This is the see-through front door of a prize crane, opened daily to restock. We make 300 a year.

Datum is the opening's centre line (y) and the top of its sill (z). The opening runs from y −237.5 to 237.5, and the roof's rim hangs down to z 551. The door turns on a vertical axis at y 229.5, in its own middle plane, and opens outward under the rim. Bought pivots clamp its two corners there; their jaws are 5 mm apart and cover 36 by 18 mm.

Two key locks go through it at y −215, z 129 and 429. Their barrels are 19 mm across with two flats 16 mm apart, and must not turn.

Players lean on it, knock on it and tug at a lock with 50 N. Broken pieces mustn't cut anyone.

The door has to be clear and safe when struck, so I choose acrylic over plain glass. A 5 mm sheet fills the pivots' jaws, and the door weighs about 1.5 kg. Laser cutting gives outline and lock holes in one pass, with smooth edges.

The pane is 472 by 545 mm. That leaves 1.5 mm at each side, and 3 mm above the sill and below the rim. The hinge edge decides the side gap: its corner is 6.5 mm from the axis and half the thickness is 2.5 mm, so it sweeps a 7.0 mm radius inside the 8 mm available.

The lock holes are 19.3 mm circles with flats 16.3 mm apart, so the sheet itself keeps the barrels from turning. The two free corners are rounded to 2 mm, because they swing out towards people. The clamped corners stay square.

CAD program (FreeCAD, mm):

```python
"""Door pane. Here z counts from the floor: the sill's top, the brief's z 0, is at z 946. x = 0 is the pane's middle plane."""

import math

import FreeCAD as App
import Part
from FreeCAD import Vector

PANE = 5
DOOR_Y = 236
DOOR_Z = (949, 1494)
LOCK_Y = -215
LOCK_ZS = (1075, 1375)
LOCK_D = 19


def lock_hole(y, z):
    """The 19 mm hole with two flats of a cam lock."""
    r = LOCK_D / 2 + 0.15
    flat = 16.3 / 2
    h = math.sqrt(r**2 - flat**2)
    x = -PANE
    a = Vector(x, y - flat, z - h)
    b = Vector(x, y + flat, z - h)
    c = Vector(x, y + flat, z + h)
    d = Vector(x, y - flat, z + h)
    wire = Part.Wire([
        Part.Arc(a, Vector(x, y, z - r), b).toShape(),
        Part.LineSegment(b, c).toShape(),
        Part.Arc(c, Vector(x, y, z + r), d).toShape(),
        Part.LineSegment(d, a).toShape(),
    ])
    return Part.Face(wire).extrude(Vector(2 * PANE, 0, 0))


part = Part.makeBox(PANE, 2 * DOOR_Y, DOOR_Z[1] - DOOR_Z[0], Vector(-PANE / 2, -DOOR_Y, DOOR_Z[0]))
corners = [e for e in part.Edges
           if abs(e.CenterOfMass.x) < 0.01 and abs(e.CenterOfMass.y + DOOR_Y) < 0.01]
part = part.makeFillet(2, corners)
for z in LOCK_ZS:
    part = part.cut(lock_hole(LOCK_Y, z))

result = part
Part.show(result)
```
